- Carries three live 600 V, 30 A jaws through a switch box's 1.5 mm steel back.
- Datum: the back's outer face, the middle bar's height and the left jaw column, seen from the front.
- Jaws: upper and lower at 0, 19.5 mm above and below; middle one 56 mm right. Each is 18 mm wide, at most 21 high, where it passes a 25 x 29 mm opening in the back.
- Jaw seats: 12 mm in front; M5 screws 16 mm either side of each jaw.
- Leads: AWG 8, one per jaw, leaving left, with insulated terminal barrels. Terminals must not turn; the middle lead must keep off the other jaws.
- Fixing: two 4.2 mm tapping screws from behind, 28 mm right, 30 mm up and down.
- Switch base in front: skirt from 30 mm, underside 39 mm; two 9.5 mm bosses reach back to 26.5 mm, 10 mm right, 36.5 mm down and 9.5 mm up. No 12 mm finger may reach the jaws.
- Busway: its earthed side stands 8 mm behind the back; the jaws pass through it.
- Live metal to steel: 12.7 mm.
- Indoor; 3,000 a year.

The part must insulate, hold shape when warm and resist flame, with collars, bosses and walls in one piece. That suits injection moulding in PBT with 30% glass, in a flame-retardant UL 94 V-0 grade; the plain grade burns.

A 24 x 28 mm collar round each jaw passes the back and reaches 11 mm behind it. From the jaw the path is a 0.5 mm gap, 2.4 mm across the rim and 11 mm back to the steel: just under 14 mm, against 12.7 mm. The busway's earthed side is nearer: the collar ends only 3 mm inside it. Unless that side is insulated there, its opening must clear the collars by 10 mm all round to keep 12.7 mm. Check this on the busway maker's drawing before the part is made.

The floor is 3 mm thick. Bosses raise the jaws to their seats and hold headed brass inserts, so the joints clamp on metal. Under each insert only 1.5 mm of plastic is left, which needs a voltage test.

Walls 25 mm high stand on the floor and end 9.5 mm short of the switch base's underside, too little for a finger. Slots 7.5 mm wide in the left wall hold the leads, which keeps their terminals from turning. Two 21 mm ribs form a channel for the middle lead between the outer jaws.

Deep walls have 0.6° of draft, bosses 1°.

CAD program (build123d, mm):

```python
"""Jaw base. Its collars lead the jaws through the back with over 12.7 of creepage to the steel. Its walls and the switch base in front shut them in.
z = 0 is the back's inner face, and z points to the front. The left jaw column is at x = 53, the middle bar's height at y = 109.5."""

from math import radians, tan
from build123d import *

SHEET = 1.5
WALL, ROOT_R, DRAFT, DEEP_DRAFT = 3, 0.8, 1, 0.6  # mouldings
PLAY = 0.2
BAR_Z = 109.5
BAR_PITCH = 19.5
JAW_COLUMNS = (53, 109)
JAWS = [(JAW_COLUMNS[n % 2], BAR_Z + (n - 1) * BAR_PITCH) for n in range(3)]
JAW_SEAT = 12
JAW_SCREW = 16
COLLAR = (24, 28)
COLLAR_L = 12.5
JAW_MOUNTS = [(81, BAR_Z - 30), (81, BAR_Z + 30)]
INSERT_D, INSERT_L, INSERT_HEAD, INSERT_HEAD_H = 6.4, 8, 9, 1
PILOT_D = 3.5
PILOT_L = 12.5
ON_FLOOR = (Align.CENTER, Align.CENTER, Align.MIN)
HANGING = (Align.CENTER, Align.CENTER, Align.MAX)


def patch(x0, x1, y0, y1, radius=0, mode=Mode.ADD):
    """A rectangle between its edges."""
    with Locations(((x0 + x1) / 2, (y0 + y1) / 2)):
        if radius:
            RectangleRounded(x1 - x0, y1 - y0, radius, mode=mode)
        else:
            Rectangle(x1 - x0, y1 - y0, mode=mode)


def discs(points, d, mode=Mode.SUBTRACT):
    with Locations(*points):
        Circle(d / 2, mode=mode)


def sockets(points, z, d, depth):
    """Blind holes down from z."""
    with Locations(*[(*point, z) for point in points]):
        Cylinder(d / 2, depth, align=HANGING, mode=Mode.SUBTRACT)


def insert_holes(points, z):
    """The head lies flush, so a joint is clamped on brass alone."""
    sockets(points, z, INSERT_D, INSERT_L + 1)
    sockets(points, z, INSERT_HEAD + PLAY, INSERT_HEAD_H)


def pilots(points, z, tilt=0, depth=PILOT_L):
    """Drafted holes for tapping screws, up from z."""
    with Locations(*[Pos(*point, z) * Rot(tilt, 0, 0) for point in points]):
        Cone(PILOT_D / 2, PILOT_D / 2 - depth * tan(radians(DEEP_DRAFT)), depth, align=ON_FLOOR, mode=Mode.SUBTRACT)


JAW_INSERTS = [(x + side * JAW_SCREW, z) for side in (-1, 1) for x, z in JAWS]

seat, left, right, half, lane = JAW_SEAT - SHEET, JAW_COLUMNS[0] - 30, JAW_COLUMNS[1] + 30, 45, 3.75
with BuildPart() as part:
    with BuildSketch(Plane.XY.offset(WALL)):
        patch(left, right, BAR_Z - half, BAR_Z + half, 5)
    extrude(amount=-WALL, taper=DRAFT)
    with BuildSketch():
        with Locations(*JAWS):
            RectangleRounded(*COLLAR, 2)
    extrude(amount=-COLLAR_L, taper=DEEP_DRAFT)
    with BuildSketch(Plane.XY.offset(WALL)):
        discs(JAW_INSERTS, 12, Mode.ADD)
    extrude(amount=seat - WALL, taper=DRAFT)
    with BuildSketch(Plane.XY.offset(WALL)):
        discs(JAW_MOUNTS, 9.5, Mode.ADD)
    extrude(amount=PILOT_L, taper=DRAFT)
    fillet([e for e in part.edges().filter_by_position(Axis.Z, WALL - 0.01, WALL + 0.01) if e.is_closed], ROOT_R)
    with BuildSketch(Plane.XY.offset(WALL)):
        patch(left, right, BAR_Z - half, BAR_Z + half, 5)
        patch(left + WALL, right - WALL, BAR_Z - half + WALL, BAR_Z + half - WALL, 2, Mode.SUBTRACT)
        for x, z in JAWS:  # slots hold the leads and keep their terminals from turning
            patch(0, x, z - lane, z + lane, mode=Mode.SUBTRACT)
    extrude(amount=25, taper=DEEP_DRAFT)
    with BuildSketch(Plane.XY.offset(WALL)):  # a channel keeps the middle lead off the other jaws
        for z in (BAR_Z - lane - 2.5, BAR_Z + lane):
            patch(left, JAW_COLUMNS[1] - 30, z, z + 2.5)
    extrude(amount=21, taper=DEEP_DRAFT)
    with BuildSketch(Plane.XY.offset(-COLLAR_L)):
        with Locations(*JAWS):
            Rectangle(COLLAR[0] - 5, COLLAR[1] - 5)
    extrude(amount=COLLAR_L + WALL, taper=DEEP_DRAFT, mode=Mode.SUBTRACT)
    insert_holes(JAW_INSERTS, seat)
    pilots(JAW_MOUNTS, 0)

result = part.part
```
